- Locates the piercing and trimming punches of a press die, in seats placed within 0.005 mm. The punches' feet stand on a hardened backing plate, z=0.
- Datum: shoe's exit end, strip centreline. Slashes list values in turn.
- Punch outlines, 1 mm corners:
  - centre, mirrored: (733,2) (724,3) (720,10/28) (712,28) (699/690,40) (690/682,34) (682,27) (688,22/3) (679,2)
  - pitch: (778.4–843,-124–-105)
  - front wing: (622/676,-118) (676,-106) (669,-104) (667,-93) (658,-89/-77) (630,-77/-83) (637,-85/-93) (622,-106)
  - rear wing: (620,124/107) (637,93/85) (630,83/77) (658,77/89) (667,93) (669,104) (689,106/124)
  - slots, ±y: (752/783,53) (783/760,65) (760,75) (765,80) (760,85) (752,77)
- Shaped punches draw out strip-side.
- Round punches, 10.02 mm, heads 13x5: (840,±40) (808,±58) (810,±89).
- Guide pins, 20.02 mm, heads 24x5: (598/870,±158).
- 32 mm spring holes: (598,±96) (710,±76) (865,±84) (660/735/808,±158) (601/654/777/845,0).
- 16 mm bolts: (628/844,±163) (598,±57) (812,15) (749,-24).
- M20 nut: (904,0).
- Stripping pull: 27 kN.
- Stripper approaches to z=32, needing 4 mm reserve.
- Room: x=571–930, y=±200.
- One yearly.

This plate places the punches but does not take their thrust, which goes from their feet into the backing plate. It can therefore stay soft: C45, milled, drilled and ground parallel. At 28 mm thick it leaves the 4 mm reserve in front of the stripper.

The shaped seats go straight through with 0.01 mm of gap a side, so a chipped punch slides out toward the strip. All are wire-cut in one set-up, which holds their places to each other. With the gap, a shaped punch can stand 0.005 + 0.01 = 0.015 mm off its place, a quarter of the usual cutting gap of 0.06 mm a side for 1.2 mm strip.

Round punches and guide pins are pressed in, 0.02 mm over their holes. Their heads lie in 5 mm deep recesses in the back, where the backing plate shuts them in.

Six M10 screws hold the plate, each with 27 / 6 = 4.5 kN of stripping pull. Their seats are 12 mm deep, which puts the heads 2 mm below the face. Two 10 mm dowels locate it. Two M12 threads take eye bolts, and a round notch in the entry end clears the clamp nut.

The model, in build123d:

```python
"""Cutting punch plate."""

from typing import NamedTuple
from build123d import *

FRONT, REAR = -1, 1
UP = (Align.CENTER, Align.CENTER, Align.MIN)


def on(side, points):
    """Places or corners of the rear side, put on the given side."""
    return [(x, side * y, *radius) for x, y, *radius in points]


def both(*points):
    return on(FRONT, points) + on(REAR, points)


def symmetric(half):
    return half + on(FRONT, half)[::-1]


def rectangle(x0, x1, y0, y1):
    return [(x0, y0), (x1, y0), (x1, y1), (x0, y1)]


def rounded(corners, radius):
    """Corners as (x, y, radius); those that name a radius keep it."""
    return [(*corner, radius)[:3] for corner in corners]


STRIP_W = 232
PITCH = 64.5
SHOE_T = 45
PLATE_W, PLATE_R, EDGE = 368, 2, 1
CUT_X = (573, 894)
RISER_T, BACKING_T, PUNCH_PLATE_T = 31, 12, 28  # division of the stacks
FORM_BACKING_Z = SHOE_T
FORM_PLATE_Z = FORM_BACKING_Z + BACKING_T
CUT_BACKING_Z = SHOE_T + RISER_T
CUT_PLATE_Z = CUT_BACKING_Z + BACKING_T
DOWEL_SLIP = 0.015
SEAT_GAP = 0.01
ENTRY_NOTCH_X, ENTRY_NOTCH_D = 908, 80
PIN_D = 20
PIN_HEAD_D = 24
PIN_HEAD_T = 5
CUT_PINS = both((598, 158), (870, 158))
PIERCE_X = 840
PILOT_Y = 40
SPRING_HOLE = 32
CUT_SPRINGS = both((598, 96), (710, 76), (865, 84), (660, 158), (735, 158), (808, 158)) + [(x, 0) for x in (601, 654, 777, 845)]
BOLT_D = 16
CUT_BOLTS = both((628, 163), (844, 163), (598, 57)) + [(812, 15), (749, -24)]
CUT_SCREWS, CUT_DOWELS = both((588, 128), (697, 160), (878, 125)), both((771, 165))
STACK_SEAT = 12
EYE_M, EYE_DEPTH = 12, 22
CUT_EYES = both((733, 115))
CUT_TOOLING = [(613, 143), (638, -141)] + both((855, 143))


class Trim(NamedTuple):
    """A cutting punch: it stands on the backing plate and is screwed from behind."""
    corners: list
    screws: list
    m: int = 8
    base: float = CUT_PLATE_Z
    heel: tuple = ()  # a band beside the strip, from y to y, that enters the die first and takes the side thrust
    vented: bool = False  # the first screw's hole runs on to the face, and breaks the oil film under the slug


TRIM_R = 1
HEEL_Y = STRIP_W / 2 + 2
NOTCH_X, NOTCH_Y, NOTCH_L = 843, (-124, -105), PITCH + 0.1  # the side notch lets the strip feed one pitch; the pilots draw back the rest
SLOT_CORNERS = [(752, 53), (783, 53), (783, 65), (760, 65), (760, 75), (765, 80), (760, 85), (752, 77)]
END_CORNERS = [(44, 39), (53, 39), (67, 26), (75, 26), (75, 33), (80, 37), (80, 43), (75, 47), (75, 56), (44, 56)]
SLOT_SCREW, END_SCREW = [(768, 59)], [(66, 46)]
TRIMS = {
    "Centre punch": Trim(symmetric([(733, 2), (724, 3), (720, 10), (720, 28), (712, 28), (699, 40), (690, 40), (690, 34),
                                    (682, 34), (682, 27), (688, 22), (688, 3), (679, 2)]), both((704, 14))),
    "Pitch punch": Trim(rectangle(NOTCH_X - NOTCH_L, NOTCH_X, *NOTCH_Y), [(794, -114), (827, -114)], heel=(NOTCH_Y[0], -HEEL_Y)),
    "Front wing punch": Trim([(622, -118), (676, -118), (676, -106), (669, -104), (667, -93), (658, -89), (658, -77),
                              (630, -77), (630, -83), (637, -85), (637, -93), (622, -106)], [(648, -90), (648, -109)], vented=True),
    "Rear wing punch": Trim([(620, 124), (620, 107), (637, 93), (637, 85), (630, 83), (630, 77), (658, 77), (658, 89),
                             (667, 93), (669, 104), (689, 106), (689, 124)], [(650, 101), (672, 115)], heel=(HEEL_Y, 124), vented=True),
    "Front slot punch": Trim(on(FRONT, SLOT_CORNERS), on(FRONT, SLOT_SCREW), 6),
    "Rear slot punch": Trim(SLOT_CORNERS, SLOT_SCREW, 6),
    "Parting punch": Trim(rounded([(126, -24), (180, -24), (180, 24), (135, 24), (126, 15)], 4), [(136, -4), (170, 4)],
                          base=FORM_PLATE_Z, vented=True),
    "Front end punch": Trim(on(FRONT, END_CORNERS), on(FRONT, END_SCREW), base=FORM_PLATE_Z),
    "Rear end punch": Trim(END_CORNERS, END_SCREW, base=FORM_PLATE_Z),
}
CUT_TRIMS = [trim for trim in TRIMS.values() if trim.base == CUT_PLATE_Z]
SHANK_D = 10
PUNCH_HEAD_D = 13
PUNCH_HEAD_T = 5
PILOT_PUNCHES, HOLE_PUNCHES = both((PIERCE_X, PILOT_Y)), both((808, 58), (810, 89))
ROUND_PUNCHES = PILOT_PUNCHES + HOLE_PUNCHES
THREAD_PITCH = {4: 0.7, 6: 1, 8: 1.25, 10: 1.5, 12: 1.75, 16: 2}
TAP_DRILL = {4: 3.3, 6: 5, 8: 6.8, 10: 8.5, 12: 10.2, 16: 14}
CLEARANCE = {4: 4.5, 6: 6.6, 8: 9, 10: 11, 16: 17.5}
COUNTERBORE = {4: 8, 6: 11, 8: 14, 10: 18}


class Holes(NamedTuple):
    """One row of a hole chart."""
    kind: str  # jig (drilled first of all), drill, flat (flat-bottomed), tap, ream, and last wire, sink (both spark-eroded) or grind
    d: float
    at: list
    depth: float = 0  # 0: through
    back: bool = False  # measured from the back


def tapped(m, at, depth, back=False, vented=False):
    return [Holes("drill", TAP_DRILL[m], at, 0 if vented else depth + 3 * THREAD_PITCH[m], back), Holes("tap", m, at, depth, back)]


def screw_seats(m, at, depth, back=False):
    return [Holes("drill", CLEARANCE[m], at, 0, back), Holes("flat", COUNTERBORE[m], at, depth, back)]


def passages(springs, bolts, tooling, depth=0):
    return [Holes("flat", SPRING_HOLE, springs, depth), Holes("drill", BOLT_D + 1, bolts), Holes("jig", CLEARANCE[6], tooling)]


def eyes(at):
    return tapped(EYE_M, at, EYE_DEPTH, vented=True)


def punch_plate_holes(screws, dowels, pins):
    return screw_seats(10, screws, STACK_SEAT) + [
        Holes("ream", 10 + DOWEL_SLIP, dowels), Holes("grind", PIN_D, pins), Holes("flat", PIN_HEAD_D + 1, pins, PIN_HEAD_T, True)]


CUT_PASSAGES = passages(CUT_SPRINGS, CUT_BOLTS, CUT_TOOLING)
CUT_PLATE_HOLES = CUT_PASSAGES + punch_plate_holes(CUT_SCREWS, CUT_DOWELS, CUT_PINS) + eyes(CUT_EYES) + [
    Holes("wire", SHANK_D, ROUND_PUNCHES), Holes("flat", PUNCH_HEAD_D + 1, ROUND_PUNCHES, PUNCH_HEAD_T, True)]


def outline(corners, gap=0):
    """A polygon with a radius at each corner, grown by a gap."""
    with BuildSketch() as sketch:
        turning = sum(a[0] * b[1] - a[1] * b[0] for a, b in zip(corners, corners[1:] + corners[:1]))
        Polygon(*[corner[:2] for corner in (corners if turning > 0 else corners[::-1])], align=None)
        for x, y, radius in corners:
            fillet(sketch.vertices().sort_by_distance((x, y, 0))[0], radius)
        if gap:
            offset(amount=gap)
    return sketch.sketch


def trim_openings(trims, gap):
    return [(rounded(trim.corners, TRIM_R), gap) for trim in trims]


def cutting_shape():
    with BuildSketch() as shape:
        Polygon(*rectangle(*CUT_X, -PLATE_W / 2, PLATE_W / 2), align=None)
        with Locations((ENTRY_NOTCH_X, 0)):
            Circle(ENTRY_NOTCH_D / 2, mode=Mode.SUBTRACT)
        fillet(shape.vertices(), PLATE_R)
    return shape.sketch


shape = cutting_shape()
thickness = PUNCH_PLATE_T
chart = CUT_PLATE_HOLES
openings = trim_openings(CUT_TRIMS, SEAT_GAP)
edge = EDGE

with BuildPart() as piece:
    extrude(shape, thickness, dir=(0, 0, 1))
    if edge:
        chamfer(piece.edges().filter_by(Plane.XY), edge)
    for row in chart:
        depth = row.depth or thickness
        with Locations(*[(x, y, 0 if row.back else thickness - depth) for x, y in row.at]):
            Cylinder(row.d / 2, depth, align=UP, mode=Mode.SUBTRACT)
    for corners, gap in openings:
        extrude(outline(corners, gap), thickness, dir=(0, 0, 1), mode=Mode.SUBTRACT)

result = piece.part
```
